One carrier for the control electronics of a warehouse robot, above its motors. Datum: the carrier's underside at the robot's centre; x across, y rearward.

- Stands on four rubber mounts, 15 mm across and high, M4, at (±115, ±110). They rest on two cross beams, so 15 mm is free below.
- Four fixed 20 mm posts pass through at (±80, ±110). The mounts give, so keep 2 mm clear.
- Control board, 140 × 112 mm, centred; M3 standoffs with 4.2 mm shanks at (±65, ±51).
- Modules, M3 from below: computer at (±50, −94 ±20); motion sensor at (−112 ±11, 72); safety relay, 114 × 99 mm, centred at y 118, screws at (±45, 118 ±36).
- Cables from the board's left and right edges go down through grommets for 16 × 94 mm slots, centred at x ±92.
- The body's opening is 316 mm wide.

Under 1 kg in all, with jolts from hard wheels. 200 a year.

The load is small, so stiffness and room for cables decide. I use 1.5 mm 5052 sheet, laser cut with every hole in one go, because there are over twenty and they may change.

The tray is 270 × 256 mm. Both side edges are bent down to a depth of 10 mm in all. They stiffen the span of 220 mm between the mounts and still clear the beams by 6.5 mm.

The relay reaches beyond the rear edge, to y 167.5. Instead of making the whole tray longer, I add a tongue in the relay's outline, which also holds its rear screws.

The posts get 25 mm holes, 2.5 mm clear all round, so the tray can move on its rubber. The two long slots for the grommets lie between the board and the lips, and cables drop straight from the board's sides. Under the board a window of 110 × 84 mm saves some 37 g; the standoffs stand outside it.

The part in FreeCAD (millimetres):

```python
"""Electronics tray."""

import math
import FreeCAD as App
import Part
from FreeCAD import Vector

member_y = 110
post_x = 80
post_d = 20
tray_w, tray_l, tray_t, tray_lip, tray_slot, tray_slot_x = 270, 256, 1.5, 10, (16, 94), 92
tray_window = (110, 84, 8)
mount_x = 115
board_w = 140
board_l = 112
board_inset = 5
computer_y = -94
imu_at = (-112, 72)
relay_y = 118
relay_size = (114, 99, 22.5)
CLEAR = {3: 3.4, 4: 4.5, 5: 5.5, 6: 6.6, 8: 9, 10: 10.5}
standoff_d = 4.2


def grid(x, y, at=(0, 0)):
    """The corners of a rectangle, or the ends of a line, about a point."""
    return [(at[0] + u, at[1] + v) for v in sorted({-y, y}) for u in sorted({-x, x}, reverse=True)]


def moved(spots, u, v):
    return [(x + u, y + v) for x, y in spots]


post_spots = grid(post_x, member_y)
mount_spots = grid(mount_x, member_y)
board_screws = grid(board_w / 2 - board_inset, board_l / 2 - board_inset)
computer_screws, imu_screws, relay_screws = grid(50, 20), grid(11, 0), grid(45, 36)
tray_screws = moved(computer_screws, 0, computer_y) + moved(imu_screws, *imu_at) + moved(relay_screws, 0, relay_y)


def rounded_slab(width, length, radius, y=0, z=0, height=tray_t):
    """A plate with rounded corners, centred on (0, y), that stands on z."""
    slab = Part.makeBox(width, length, height, Vector(-width / 2, y - length / 2, z))
    upright = [e for e in slab.Edges if abs(e.CenterOfMass.z - z - height / 2) < 1e-4]
    return slab.makeFillet(radius, upright)


def slot(x, width, length, z, height):
    """A slot along Y, centred on (x, 0); the length is overall."""
    r = width / 2
    v = length / 2 - r
    edges = [
        Part.LineSegment(Vector(x + r, -v, z), Vector(x + r, v, z)).toShape(),
        Part.Arc(Vector(x + r, v, z), Vector(x, v + r, z), Vector(x - r, v, z)).toShape(),
        Part.LineSegment(Vector(x - r, v, z), Vector(x - r, -v, z)).toShape(),
        Part.Arc(Vector(x - r, -v, z), Vector(x, -v - r, z), Vector(x + r, -v, z)).toShape(),
    ]
    return Part.Face(Part.Wire(edges)).extrude(Vector(0, 0, height))


def angle_section(u0, u1, v0, v1, t, y):
    """Sheet that runs at v0 from u0 out to u1, and is bent down there to reach v1; the inside radius is t."""
    cu, cv = u1 - 2 * t, v0 - 2 * t  # centre of the bend
    k = math.sqrt(0.5)

    def at(u, v):
        return Vector(u, y, v)

    edges = [
        Part.LineSegment(at(u0, v0), at(cu, v0)).toShape(),
        Part.Arc(at(cu, v0), at(cu + 2 * t * k, cv + 2 * t * k), at(u1, cv)).toShape(),
        Part.LineSegment(at(u1, cv), at(u1, v1)).toShape(),
        Part.LineSegment(at(u1, v1), at(u1 - t, v1)).toShape(),
        Part.LineSegment(at(u1 - t, v1), at(u1 - t, cv)).toShape(),
        Part.Arc(at(u1 - t, cv), at(cu + t * k, cv + t * k), at(cu, v0 - t)).toShape(),
        Part.LineSegment(at(cu, v0 - t), at(u0, v0 - t)).toShape(),
        Part.LineSegment(at(u0, v0 - t), at(u0, v0)).toShape(),
    ]
    return Part.Face(Part.Wire(edges))


flat = tray_w - 4 * tray_t - 2

plate = Part.makeBox(flat, tray_l, tray_t, Vector(-flat / 2, -tray_l / 2, 0))
plate = plate.fuse(rounded_slab(*relay_size[:2], 6, relay_y)).removeSplitter()

low, through = -1, tray_t + 2
cuts = [rounded_slab(*tray_window, z=low, height=through)]
for x, y in grid(tray_slot_x, 0):
    cuts.append(slot(x, *tray_slot, low, through))
for spots, d in ((post_spots, post_d + 5), (mount_spots, CLEAR[4]), (board_screws, standoff_d), (tray_screws, CLEAR[3])):
    for x, y in spots:
        cuts.append(Part.makeCylinder(d / 2, through, Vector(x, y, low)))
plate = plate.cut(cuts)

lip_z = tray_t - tray_lip
lip = angle_section(flat / 2, tray_w / 2, tray_t, lip_z, tray_t, -tray_l / 2).extrude(Vector(0, tray_l, 0))
lip_ends = [
    e for e in lip.Edges
    if abs(e.CenterOfMass.z - lip_z) < 1e-4 and abs(abs(e.CenterOfMass.y) - tray_l / 2) < 1e-4
]
lip = lip.makeFillet(3, lip_ends)

tray = plate.multiFuse([lip, lip.mirror(Vector(0, 0, 0), Vector(1, 0, 0))]).removeSplitter()

result = tray
Part.show(result)
```
